Design the plate in a box beam's top that carries a turntable's slewing ring and drive.

Origin: the ring's axis, x along the beam. Neighbouring top plates are 790 mm wide and 20 mm thick, flush above and butt-welded. The ring's fixed race is 615 by 715 mm, located on its outside, with twelve M16 screws on a 660 mm circle, the first at 15° from x.

The drive comes from below at x = −484: a 165 mm boss, a 228 mm pad and twelve M12 threads on a 200 mm circle, the first at 15°, bolted from above, with heads below the surface. Two 29 mm brushes pass at y = ±112, each with M6 screws 32 mm either side along y. A guard, a floor plate, a home switch and a grease nipple also fit here. The guard has M6 screws 100 mm from the drive's axis, at 180° and ±90°; the floor plate has M6 screws 453 mm from the ring's axis, at 0°, ±45° and ±135°. The switch, M12 × 1, stands 200 mm from the ring's axis at 38°, and the ring's nipple is reached from below at y = 330.

Loads: 39 kN m tipping, 53 kN axial, 24 kN at the pinion. Twelve a year.

A slewing ring needs a flat seat, and welding would pull one out of true. So the plate is plasma-cut from S355 and welded into the beam, and only then drilled, faced and given its seats on the portal mill.

Tipping puts 4 × 39 / (12 × 0.66) = 20 kN on the worst M16. The plate is 25 mm thick; under the 3 mm recess that locates the ring at 715 mm, 22 mm of thread remains.

A 165 mm bore takes the drive's boss and with it the tooth force. Its pad meets a spot face 232 mm across, cut 3 mm into the underside. Eight screw heads are sunk 13 mm from above.

The plate is 1,400 mm long, so the butt welds stay 100 mm from that spot face. Two 32 mm holes pass the brushes. The small fittings get tapped holes, and the nipple a 22 mm hole.

CAD program (CadQuery, mm):

```python
"""Deck. The middle of the top flange, which carries the table's ring and drive."""

import math
import cadquery as cq

EDGE = 0.4  # cut edges that a hand meets are dressed by so much with a flap disc before blasting
NIPPLE_HOLE = 22
FRONT_T = 25
PINION_X = 484
RING_SEAT = 3
RING_BORE = 615
RING_RACE = 715
INNER_PCD = 660
INNER_SCREWS = 12
RING_NIPPLE = (0, INNER_PCD / 2)
DRIVE_PILOT = 165
DRIVE_PCD = 200
DRIVE_PAD = 228
DRIVE_SPOT = 3
GUARD_R = 84
GUARD_SCREWS = [(GUARD_R + 16, 0), (0, GUARD_R + 16), (0, -GUARD_R - 16)]
FLOOR_LUG_R = 453
FLOOR_LUG_ANGLES = (-45, 0, 45, 135, 225)
BRUSH_R = 112
BRUSH_PITCH = 64
BRUSH_HOLE = 32
HOME_R = 200
BEAM_W = 790
DECK_L, DECK_T = 1400, FRONT_T  # the thicker plate under the table
ROW_ANGLE = 38
CLEAR = {3: 3.4, 4: 4.5, 5: 5.5, 6: 6.6, 8: 9, 10: 11, 12: 13.5, 16: 17.5, 20: 22}


def polar(r, angle):
    return r * math.cos(math.radians(angle)), r * math.sin(math.radians(angle))


def circle_of(pcd, count, start=0):
    return [polar(pcd / 2, start + 360 * k / count) for k in range(count)]


def pair(pitch, x=0, y=0):
    """Two points, one above the other, about (x, y)."""
    return [(x, y - pitch / 2), (x, y + pitch / 2)]


def shifted(points, dx=0, dy=0):
    return [(x + dx, y + dy) for x, y in points]


INNER_HOLES = circle_of(INNER_PCD, INNER_SCREWS, 180 / INNER_SCREWS)
DRIVE_SCREWS = circle_of(DRIVE_PCD, 12, 15)[2:10]  # those that the ring leaves in reach
FLOOR_SCREWS = [polar(FLOOR_LUG_R, a) for a in FLOOR_LUG_ANGLES]
HOME = polar(HOME_R, ROW_ANGLE)
BRUSHES = pair(2 * BRUSH_R)
BRUSH_SCREWS = [p for x, y in BRUSHES for p in pair(BRUSH_PITCH, x, y)]
GUARD_HOLES = [(-PINION_X - x, y) for x, y in GUARD_SCREWS]


def drive_seat(plate, home):
    """Pilot bore, spot face and sunk screws for a drive, the taps of its guard and the home switch's thread."""
    return (
        plate.faces(">Z").workplane(origin=(0, 0, 0))
        .pushPoints(shifted(DRIVE_SCREWS, -PINION_X)).cboreHole(CLEAR[12], 20, 13)
        .pushPoints(GUARD_HOLES).hole(6)
        .pushPoints([home]).hole(12)
        .faces("<Z").workplane(origin=(0, 0, 0))
        .pushPoints([(-PINION_X, 0)]).cboreHole(DRIVE_PILOT, DRIVE_PAD + 4, DRIVE_SPOT)
    )


deck = (
    cq.Workplane("XY")
    .box(DECK_L, BEAM_W, DECK_T, centered=(True, True, False))
    .edges("|Z").fillet(1)
    .faces("|Z").edges().chamfer(EDGE)
    # the shallow milled pilot that locates the slewing ring
    .faces(">Z").workplane(origin=(0, 0, 0))
    .circle(RING_RACE / 2).circle((RING_BORE - 10) / 2).cutBlind(-RING_SEAT)
    .pushPoints(INNER_HOLES).hole(16)
    .pushPoints([RING_NIPPLE]).hole(NIPPLE_HOLE)
    .pushPoints(BRUSHES).hole(BRUSH_HOLE)
    .pushPoints(BRUSH_SCREWS + FLOOR_SCREWS).hole(6)
)

result = drive_seat(deck, HOME)
```
